This is the first gear behind the motor that turns a robot vacuum's main brush. The motor's shaft is 2.3 mm across with a flat 0.74 mm from its axis, running from 7.5 to 12 mm in front of the motor's face. The mating gear is acetal: module 0.6, 59 teeth, 20° pressure angle, profile shift −0.35, 21.3 mm away, its teeth lying from 8.2 to 11.7 mm. A cover closes the case at 12.3 mm. The shaft turns at 12,400 rpm and gives 0.026 N·m when the brush jams on hair. We use 200,000 a year, and noise matters.

The centre distance fixes the tooth count: 2 × 21.3 / 0.6 − 59 = 12. Twelve teeth at 20° would be undercut, so the profile is shifted by +0.35. That matches the mating gear's −0.35 and thickens the roots.

At a jam the teeth carry 0.026 / 0.0036 = 7 N, about 10 MPa at the root over the 3.5 mm mesh. Strength would allow many plastics. I choose glass-filled nylon because it holds a press fit on the warm shaft and is a different material from the acetal it runs on. It is also quieter than steel.

The pinion is 4.1 mm long, 0.3 mm past the mating teeth at each end, so small errors in placing it don't narrow the mesh. The D-shaped bore is 0.02 mm tight and takes the torque on its flat. All the teeth lie in one mould half, so no parting line crosses them.

Each flank follows the true involute from the base circle to the tip, within 0.001 mm. A single arc from root to tip would stand up to about 0.02 mm off it, and at 12,400 rpm that adds noise. The mould is cut to the same form: module 0.6, 12 teeth, 20°, shift +0.35, teeth 1.035 mm thick at the pitch circle.

The model, in CadQuery:

```python
"""Brush pinion. z = 0 lies 5.6 mm in front of the motor's face, and z points away from the motor."""

from math import acos, cos, degrees, pi, radians, sin, sqrt, tan
import cadquery as cq

PIN_PRESS = 0.02


def polar(r, angle):
    return r * cos(radians(angle)), r * sin(radians(angle))


def tand(angle):
    return tan(radians(angle))


FINE = 0.6
PINION_TEETH = 12
SHIFT = 0.35
BACKLASH = 0.12
LAYERS = [(2.6, 6.1), (6.7, 10.7), (11.3, 16.8)]


def gear_outline(plane, module, teeth, shift):
    """Involute teeth at 20 degrees, one of them on +x. Each flank runs straight from the root to the base circle, then along the involute to the tip."""
    pitch_r = module * teeth / 2
    base, tip, root = pitch_r * cos(radians(20)), pitch_r + module * (0.95 + shift), pitch_r - module * (1.25 - shift)
    involute = lambda r: tan(acos(base / r)) - acos(base / r)
    half = lambda r: degrees((module * (pi / 2 + 2 * shift * tand(20)) - BACKLASH / 2) / (2 * pitch_r) + involute(pitch_r) - involute(max(r, base)))
    radii = [root] + [base + (tip - base) * (k / 8) ** 2 for k in range(9)]  # closest at the base circle, where the involute bends most
    outline = plane.moveTo(*polar(root, -half(root)))
    for k in range(teeth):
        a = 360 * k / teeth
        rise, fall = [[polar(r, a + side * half(r)) for r in radii] for side in (-1, 1)]
        outline = (
            outline.lineTo(*rise[1])
            .spline(rise[2:], includeCurrent=True)
            .lineTo(*fall[-1])
            .spline(fall[-2:0:-1], includeCurrent=True)
            .lineTo(*fall[0])
            .lineTo(*polar(root, a + 360 / teeth - half(root)))
        )
    return outline.close()


def flatted(plane, d):
    r, flat = d / 2, d * 0.32
    y = sqrt(r**2 - flat**2)
    return plane.moveTo(flat, -y).lineTo(flat, y).threePointArc((-r, 0), (flat, -y)).close()


shaft = 2.3

start, end = LAYERS[0][0] - 0.3, LAYERS[0][1] + 0.3
pinion = gear_outline(cq.Workplane("XY", origin=(0, 0, start)), FINE, PINION_TEETH, SHIFT).extrude(end - start)
bore = flatted(cq.Workplane("XY"), shaft - PIN_PRESS).extrude(10)

result = pinion.cut(bore)
```
